The outer side of a robot's forearm needs a copper-coloured accent at the wrist, where the hanging arm stands out furthest and brushes against door frames.

- It lies on a smooth white shell of oval section, 76 mm deep. The shell's outer side stands 37.5 mm from the forearm's axis at 133 mm below the elbow, 39.5 mm at 176 mm and 38 mm at 195 mm.
- The shell ends about 200 mm below the elbow on that side.
- It consists of a front and a back half, whose seam runs down the middle of the outer side. The accent should hide the seam there. Each half must still come off for service, drawn straight to the front or the back.
- It may stand 5 mm proud at most.
- No sharp corners toward visitors.
- Load: scuffs only. 120 a year.

This is a thin oval shield, 38 mm wide and 68 mm long, centred 164 mm below the elbow. It therefore ends at 198 mm, just short of the shell's edge. An oval has no corners to catch a sleeve. Its rim, though, stands 2.4 mm high, and left square it would be a sharp step toward visitors and door frames, so its outer edge is rounded by 1 mm.

Its inner face follows the forearm's surface with 0.05 mm of room, and its outer face runs parallel at 2.4 mm. That is thick enough to print soundly and well under the 5 mm allowed.

It spans the seam, so as one piece it could be glued to one half of the shell only. Even so, it would lock the halves together: its free edge, 19 mm past the seam, would lie 4.7 mm further in than the shell's crown, and hook round the other half. It is therefore divided lengthwise 1 mm past the seam, and each piece is glued to its own half, with no glue under the lip. The 1 mm lip still hides the shell's seam, and the surface falls only 0.01 mm under it, so both halves come straight off. The price is a joint line 0.2 mm wide down the accent itself, which stays in sight, and a second piece to print: the one with the lip is 20 mm wide, the other 17.8 mm.

At 120 a year a mould would not pay for a piece this small, so it is printed in ABS, which can be smoothed and takes the copper paint well. Both pieces are printed on end, with support under their lower tips, which leaves only fine layer lines to smooth away; laid flat, so gentle a curve would come out in broad steps.

The model, in CadQuery, builds the piece with the lip; with LIPPED = False it builds the other:

```python
"""Wrist trim."""

import math
import cadquery as cq


def between(rows, count):
    """Rows at even steps on curves that pass through the given ones and never overshoot them."""
    steps = [math.hypot(b[0] - a[0], max(abs(v - u) for u, v in zip(a[1:], b[1:]))) for a, b in zip(rows, rows[1:])]
    rates = [[(v - u) / h for u, v in zip(a, b)] for a, b, h in zip(rows, rows[1:], steps)]
    slopes = [rates[0], *([2 * p * q / (p + q) if p * q > 0 else 0 for p, q in zip(a, b)] for a, b in zip(rates, rates[1:])), rates[-1]]
    out = []
    for i in range(count):
        s, k = i * sum(steps) / (count - 1), 0
        while k < len(steps) - 1 and s > steps[k]:
            s, k = s - steps[k], k + 1
        t, h = s / steps[k], steps[k]
        out.append([(1 + 2 * t) * (1 - t) ** 2 * a + t * (1 - t) ** 2 * h * p + t * t * (3 - 2 * t) * b + t * t * (t - 1) * h * q
                    for a, b, p, q in zip(rows[k], rows[k + 1], slopes[k], slopes[k + 1])])
    return out


def along(rows, at):
    """The row at a first value of `at`, straight between its neighbours."""
    k = min(max(sum(r[0] <= at for r in rows), 1), len(rows) - 1)
    t = min(max((at - rows[k - 1][0]) / (rows[k][0] - rows[k - 1][0]), 0), 1)
    return [u + (v - u) * t for u, v in zip(rows[k - 1], rows[k])]


def running(steps):
    """The running total of the steps, from 0."""
    out = [0]
    for step in steps:
        out.append(out[-1] + step)
    return out


def oval(half, depth, count=5):
    """Points at even steps round an elliptical section, from the middle of its back."""
    fine = [(half * math.sin(t), depth * math.cos(t)) for t in (k * math.pi / 400 for k in range(201))]
    run = running(math.dist(a, b) for a, b in zip(fine, fine[1:]))
    table = [(s, *p) for s, p in zip(run, fine)]
    quarter = [along(table, run[-1] * k / count)[1:] for k in range(count + 1)]
    side = quarter[:-1] + [(x, -y) for x, y in quarter[::-1]]
    return side + [(-x, y) for x, y in side[-2:0:-1]]


def sunk(grid, wall):
    """The same net of points, moved inward square to its surface (outward if wall is negative). The end sections stay flat."""
    count, out = len(grid[0]), []
    for i, ring in enumerate(grid):
        before, after = grid[max(i - 1, 0)], grid[min(i + 1, len(grid) - 1)]
        flat = (ring[count // 3] - ring[0]).cross(ring[2 * count // 3] - ring[0]).normalized()
        moved = []
        for j, p in enumerate(ring):
            a, b = ring[j - 1], ring[(j + 1) % count]
            tangent = (b - p).normalized() + (p - a).normalized()
            way = tangent.cross(after[j] - before[j]).normalized()
            if i in (0, len(grid) - 1):
                way = (way - flat * way.dot(flat)).normalized()
            moved.append(p + way * wall)
        out.append(moved)
    return out


def lofted(grid):
    """A smooth solid through the sections of a net."""
    count = len(grid[0])
    marks = running(sum((ring[(j + 1) % count] - ring[j]).Length for ring in grid) / len(grid) for j in range(count))
    curves = [cq.Edge.makeSpline(ring, periodic=True, parameters=marks) for ring in grid]
    return cq.Solid.makeLoft([cq.Wire.assembleEdges([c]) for c in curves])


FORE_ROWS = [(2, 46.5, 46, 46), (16, 44.5, 43.5, 44), (30, 41.5, 38.5, 41), (45, 39, 34, 38.5), (64, 37.5, 32.5, 38), (105, 37, 31.5, 38), (133, 37.5, 31, 38),
             (154, 38.5, 31, 38), (176, 39.5, 32, 38), (195, 38, 33, 37.5), (212, 35.5, 34, 36)]


def fore_form(wall):
    net = [[cq.Vector(x + (o - i) / 2, y, -s) for x, y in oval((o + i) / 2, d)] for s, o, i, d in between(FORE_ROWS, 20)[::-1]]
    return lofted(sunk(net, wall))


TRIM_Z, TRIM_LONG, TRIM_WIDE, TRIM_T = -164, 34, 19, 2.4
TRIM_ROUND, TRIM_LIP, TRIM_JOINT = 1, 1, 0.2  # radius of the outer rim; how far one piece laps over the shell's seam; the gap to the other piece
LIPPED = True  # the piece that laps over the seam; False builds the other

trim = (
    cq.Workplane("YZ", origin=(20, 0, TRIM_Z))
    .ellipse(TRIM_WIDE, TRIM_LONG)
    .extrude(30)
    .intersect(cq.Workplane(obj=fore_form(-TRIM_T)))
    .faces(">X")
    .edges()
    .fillet(TRIM_ROUND)
    .cut(cq.Workplane(obj=fore_form(-0.05)))
)

# One piece for each half of the shell, so that the halves can be parted: the other piece's side is cut away
middle = TRIM_LIP + 50 if LIPPED else TRIM_LIP + TRIM_JOINT - 50
away = cq.Workplane("XY", origin=(0, middle, TRIM_Z)).box(100, 100, 3 * TRIM_LONG)

result = trim.cut(away)
```
